- Closes a toy's wheel gearbox and carries the wheel's shaft. 200,000 a year; greased, indoors.
- Datum: joint face to the gear case, z outward, axle at x = y = 0.
- Case: 1.3 mm pegs, 2 mm high, at (5, ±6); 1.5 mm through-holes at (10.4, 0) and (-8.65, 0).
- Gears, by tip diameter and top: 3.5 at (-4.8, 5.15), z 1.6; on the axle 11.9, z 1.4, 4.4, z 3.3, and 8.3, z 4.95; at (5.25, 0) 7.4, z 3.1, and 3.5, z 5.1.
- The gear at (5.25, 0) turns on a steel pin, 1 x 6 mm, from z 1.9, which this part holds.
- Wheel shaft: 5.6 mm, acetal, 513 rpm, with a 6.7 mm collar up to z 5.15. The wheel starts at z 9.35 and may be pulled off with 50 N.
- Body: hollow as a sphere of 14.7 mm radius about (-0.5, 0, -8.55), but longer toward +x; then 16.4 mm across up to an end wall at z 6.25 to 7.55. Its opening can follow this part and takes 5.6 mN m.
- In that hollow: a circuit board from x 12.07 on, a steel weight from x -10.4 back, and a 3.3 mm post along y at x -7.2, z 5.25. Lugs on the case, from y ±8 outward near x 5, hold 0.4 mm wires against this part.

Centre distances decide whether module 0.3 teeth mesh, so one moulded part holds shaft, pin and locating holes, all formed by the same core. PA6 is tough and runs well against the acetal shaft.

- The cup steps up over the three stages, with 0.2 mm round the teeth and 0.9 mm walls, so it fits the body's hollow.
- The shaft's bore is 5.8 mm and 4 mm long, in an 8 mm boss that ends 0.1 mm short of the wheel. In a 50 N pull the collar bears on 8.9 mm² round the bore: 5.6 MPa.
- A lobe on that boss holds the 1 mm pin in a 0.96 mm seat. Boss and lobe together key into the body's end wall. With a lever of 5.25 mm, 5.6 mN m is about 1 N.
- Two ears have 1.1 mm pilot holes for 1.4 mm screws, and two bosses grip the case's pegs.

CAD program (CadQuery, mm):

```python
"""Gear cover. A stepped cup over the three stages, with the wheel's bearing and the seat of the second gear's pin.

Here z = 0 is the body's centre plane; the joint face, the brief's datum, lies at SPLIT_X = 8.55.
"""

import math
import cadquery as cq

DRAFT, RIB_DRAFT = 1.0, 0.5
PLAY = 0.05  # between parts that lie against each other
FIT = 0.1  # what a moulded size may stray
GRIP = 0.04  # of a pin or peg that is pressed into plastic
LEAD = 0.3  # lead-in chamfers
PEG_D = 1.3
MODULE = 0.3
SHIFT = 0.4
PINION_TOOTH, WHEEL_TOOTH = (1, 1.4), (1.2, 1.25)  # addendum and dedendum in modules: long, for a contact ratio of 1.55, and of 1.1 with all play in the bores taken up
STAGES = [(9, 38), (12, 23), (9, 26)]  # the first and the last wheel are on the axle's line
MOTOR_Z = 5.15
MOTOR_L = 15
CASE_X, PLATE_T, CASE_WALL, TIP_ROOM, CASE_EDGE = MOTOR_L / 2 + PLAY, 1, 0.9, 0.2, 0.5
SPLIT_X = CASE_X + PLATE_T
SECOND_X = 10.45
ROOF_X = (10.4, 11.95, 13.8)  # inside the cover, over each stage
SHAFT_D = 5.6
SHAFT_PLAY = 0.2
BEARING_BOSS_D = 8
BEARING_END_X = 17.8
PIN_D = 1
PIN_L = 6
PIN_BOSS_D = 2.8
PIN_BOSS_END_X = 17.3
EARS = [(10.4, 0), (-8.65, 0)]
COVER_PEG = (5, 6)
EAR_D = 3.15
EAR_H = 2.8
COVER_PEG_BOSS_D = 2.8
SCREW_PILOT = 1.1


def pair(place):
    """A place and its mirror image in the x axis."""
    return [place, (place[0], -place[1])]


def tip_radius(count, shift):
    return MODULE * (count / 2 + shift + (PINION_TOOTH if shift > 0 else WHEEL_TOOTH)[0])


CENTRES = [MODULE * (pinion + wheel) / 2 for pinion, wheel in STAGES]
MOTOR_AT, AXLE_AT, SECOND_AT = (-math.sqrt(CENTRES[0] ** 2 - MOTOR_Z ** 2), MOTOR_Z), (0, 0), (CENTRES[1], 0)
SHAFTS = [MOTOR_AT, AXLE_AT, SECOND_AT, AXLE_AT]
ROOMS = [(place, tip_radius(count, shift) + TIP_ROOM, roof) for stage, a, b, roof in zip(STAGES, SHAFTS, SHAFTS[1:], ROOF_X)
         for place, count, shift in zip((a, b), stage, (SHIFT, -SHIFT))]


def turned(place, points):
    """A solid of revolution about an axis along z, through (radius, height) points."""
    return cq.Workplane("XZ", origin=(*place, 0)).polyline(points).close().revolve(360, (0, 0, 0), (0, 1, 0))


def bearing_bosses(foot, end):
    """A gear cover's two bosses, for the wheel's shaft and the second gear's pin."""
    draft = (end - foot) * math.tan(math.radians(RIB_DRAFT))
    r, pin_r = BEARING_BOSS_D / 2, PIN_BOSS_D / 2
    bearing = turned(AXLE_AT, [(0, foot), (r, foot), (r - draft, end), (0, end)])
    web = (
        cq.Workplane("YZ")
        .polyline([(-pin_r, foot), (pin_r, foot), (pin_r - draft, end), (draft - pin_r, end)])
        .close()
        .extrude(SECOND_AT[0])
    )
    pin_end = (
        cq.Workplane("YZ", origin=(*SECOND_AT, 0))
        .polyline([(0, foot), (pin_r, foot), (pin_r - draft, end), (0, end)])
        .close()
        .revolve(180, (0, 0, 0), (0, -1, 0))
    )
    return web.union(pin_end).union(bearing)


def bore(diameter, mouth, end, lead=LEAD, place=(0, 0)):
    """A hole along z, chamfered at its mouth."""
    r, way = diameter / 2, math.copysign(1, end - mouth)
    return turned(place, [(0, mouth), (r + lead, mouth), (r, mouth + way * lead), (r, end), (0, end)])


def post(diameter, foot, top, lead=LEAD, place=(0, 0)):
    """A peg or boss along z, chamfered at its top."""
    r, way = diameter / 2, math.copysign(1, top - foot)
    return turned(place, [(0, foot), (r, foot), (r, top - way * lead), (r - lead, top), (0, top)])


def cover_outline():
    """The gear cover's rim: the wall round the gears, two screw ears and two peg bosses."""
    sketch = cq.Sketch()
    for place, r, _ in ROOMS:
        sketch = sketch.push([place]).circle(r + CASE_WALL)
    return (
        sketch.push(pair(COVER_PEG))
        .circle(COVER_PEG_BOSS_D / 2)
        .push([((EARS[0][0] + EARS[1][0]) / 2, 0)])
        .slot(EARS[0][0] - EARS[1][0], EAR_D)
        .reset()
        .clean()
    )


def shaft_bore():
    return (
        cq.Workplane("XY", origin=(*AXLE_AT, ROOF_X[2]))
        .circle((SHAFT_D + SHAFT_PLAY) / 2)
        .extrude(BEARING_END_X - ROOF_X[2])
    )


top = ROOF_X[2] + CASE_WALL
cover = cq.Workplane("XY", origin=(0, 0, SPLIT_X)).placeSketch(cover_outline()).extrude(CASE_WALL)
for place, r, roof in ROOMS:
    outside, high = r + CASE_WALL, roof + CASE_WALL
    narrower = outside - (high - SPLIT_X) * math.tan(math.radians(DRAFT))
    cover = cover.union(turned(place, [(0, SPLIT_X), (outside - 0.01, SPLIT_X), (narrower, high - CASE_EDGE), (narrower - CASE_EDGE, high), (0, high)]))
for places, diameter in ((EARS, EAR_D), (pair(COVER_PEG), COVER_PEG_BOSS_D)):
    for place in places:
        cover = cover.union(post(diameter - 0.02, SPLIT_X, SPLIT_X + EAR_H, CASE_EDGE, place))
cover = cover.union(bearing_bosses(top, PIN_BOSS_END_X))
cover = cover.union(post(BEARING_BOSS_D - FIT, PIN_BOSS_END_X, BEARING_END_X))
for place, r, roof in ROOMS:
    wider = r + (roof - SPLIT_X) * math.tan(math.radians(RIB_DRAFT))
    cover = cover.cut(turned(place, [(0, SPLIT_X), (wider, SPLIT_X), (r, roof), (0, roof)]))
cover = cover.cut(shaft_bore())
cover = cover.cut(bore(PIN_D - GRIP, ROOF_X[2], SECOND_X + PIN_L, 0.15, SECOND_AT))
for places, diameter in ((EARS, SCREW_PILOT), (pair(COVER_PEG), PEG_D - GRIP)):
    for place in places:
        cover = cover.cut(bore(diameter, SPLIT_X, SPLIT_X + EAR_H, 0.15, place))

result = cover
```
